We need a spacer that keeps two 1.6 mm sheets 22 mm apart on a small drone frame. An M2 x 6 screw comes through a 2.2 mm hole in each sheet, on one common axis.

Two of the four on each frame also stop a folding leg. Measured upward from the folded leg's axis, the leg's side lies at 11 mm, the spacer's axis at 13.5 mm, and the underside of a fixed tube at 16.7 mm. The spacer must touch the leg and never the tube, however it ends up turned. Someone may push the folded leg's end up with 10 N, which puts about 110 N on the middle of the spacer. It works outdoors from -10 to 50 °C. We use 8,000 a year.

The stop settles the section. With its axis 2.5 mm above the leg's side, a bar 5 mm across flats lies flat on the leg. Its corners reach 2.9 mm from the axis, to 16.4 mm, so they miss the tube by 0.3 mm in any position. A flat also lets a spanner hold the spacer while the screws are tightened.

Hexagon bar in 6061-T6 needs only facing to 22 mm and tapping at both ends, then anodising against the weather. The M2 threads are 5.2 mm deep. A 6 mm screw through 1.6 mm of sheet enters 4.4 mm, so it cannot bottom. The drillings stop short of each other and leave the middle solid, where the push bends it: 110 × 22 / 4 = 605 N mm over 13 mm³ is 47 MPa, far below yield.

CAD program (CadQuery, mm):

```python
"""Hex spacer."""

import math
import cadquery as cq

M2, M25 = 2, 2.5
BLIND_THREAD = 5.2  # depth of the blind tapped holes
BLIND_DRILL = 6.2
TAP_DRILL = {M2: 1.6, M25: 2.05}
DRILL_POINT = 140
GAP = 22
SPACER_AF = 5


def blind_thread(d):
    """The room of a blind tapped hole, down from z = 0: thread, tap drill and its point."""
    core = TAP_DRILL[d] / 2
    point = core / math.tan(math.radians(DRILL_POINT / 2))
    return (
        cq.Workplane("XZ")
        .polyline([(0, 0), (0, -BLIND_DRILL - point), (core, -BLIND_DRILL), (core, -BLIND_THREAD), (d / 2, -BLIND_THREAD), (d / 2, 0)])
        .close()
        .revolve(360, (0, 0, 0), (0, 1, 0))
    )


room = blind_thread(M2).translate((0, 0, GAP / 2))
spacer = (
    cq.Workplane("XY")
    .polygon(6, SPACER_AF / math.cos(math.radians(30)))
    .extrude(GAP / 2, both=True)
    .cut(room)
    .cut(room.mirror("XY"))
)

result = spacer
```
